- Design the piece that holds two toothed-belt idlers at the front end of a rail-carrying steel tube. The belts pull a machine's beams along the rail.
- Datum: middle of the tube's top edge at its front end; x outward, y up. The tube is 40 mm wide and 60 mm high, and its end is open.
- Idler axes are horizontal, across the tube, at y = 33.9 mm. The belts' middles are at x = 45 and x = 75 mm.
- Each idler sits in a fork behind the anchor. Two M5 screws, 14 mm apart side by side at axis height, draw it forward to tension and track the belt.
- Load: 400 N to the rear from each belt.
- It must suit the left tube and the right one.
- Lint and smoke around it; 300 a year.

Both belts pull beside and above the tube, so the anchor is a plate in bending. I laser-cut it from 6 mm S235, weld it over the tube's open end, which it also closes, and coat it with the frame.

The outline covers the 40 x 60 mm end and then leans outward to x = 91 mm. The critical section runs through the tube's upper outer corner and is 71 mm wide. The 800 N acts 52 mm from it: 800 x 52 / (71 x 6² / 6) is about 100 MPa, under half of yield.

Four 5.5 mm holes in a row take the M5 screws, at x = 38, 52, 68 and 82 mm. They are plain holes, so the screws turn freely in the plate while they draw the forks forward. The outermost keeps 6 mm of edge.

A flat plate has no hand. Turned over, it fits the other side.

The model, in FreeCAD:

```python
"""Idler anchor. Closes the rail tube's front end and takes both Y idlers' screws. x is outward from the tube's middle, y up from its top."""

import math
import FreeCAD as App
import Part
from FreeCAD import Vector

CLEAR = {3: 3.4, 4: 4.5, 5: 5.5, 6: 6.6, 8: 9, 10: 11}  # clearance holes
Y_TUBE = (40, 60)
Y_TUBE_X = 985
Y_TUBE_TOP = 788
SHIM_T = 2
BELT_PITCH = 3
BELT_LAND = 0.38
SMALL = 24
PITCH_R = SMALL * BELT_PITCH / (2 * math.pi)
CLAMP_T = 7
FORK_SCREWS = (-7, 7)  # two screws tension a belt, track it and keep its fork from rolling
BLOCK_H = 28
END_Z = Y_TUBE_TOP + SHIM_T + BLOCK_H
END_T = 8
BEAM_Z = END_Z + END_T
Y_BELT_Z = BEAM_Z + CLAMP_T + BELT_LAND - PITCH_R
Y_ANCHOR_T = 6
BEAMS = {1: dict(y=770, turn=1, head=-14, shaft=1739, belt=1060), 2: dict(y=1460, turn=-1, head=-341, shaft=1640, belt=1030)}


def cylinders(d, h, points):
    return [Part.makeCylinder(d / 2, h, Vector(x, y, 0)) for x, y in points]


half, belts, z = Y_TUBE[0] / 2, [beam["belt"] - Y_TUBE_X for beam in BEAMS.values()], Y_BELT_Z - Y_TUBE_TOP
corners = [(-half, -Y_TUBE[1]), (half, -Y_TUBE[1]), (max(belts) + 16, z - 14), (max(belts) + 16, z + 14), (half, z + 14), (-half, 0)]
outline = Part.makePolygon([Vector(x, y, 0) for x, y in corners + corners[:1]])
anchor = Part.Face(outline).extrude(Vector(0, 0, Y_ANCHOR_T))
anchor = anchor.makeFillet(3, [e for e in anchor.Edges if e.BoundBox.ZLength > Y_ANCHOR_T / 2])
anchor = anchor.cut(cylinders(CLEAR[5], Y_ANCHOR_T, [(x + dx, z) for x in belts for dx in FORK_SCREWS]))

result = anchor
Part.show(result)
```
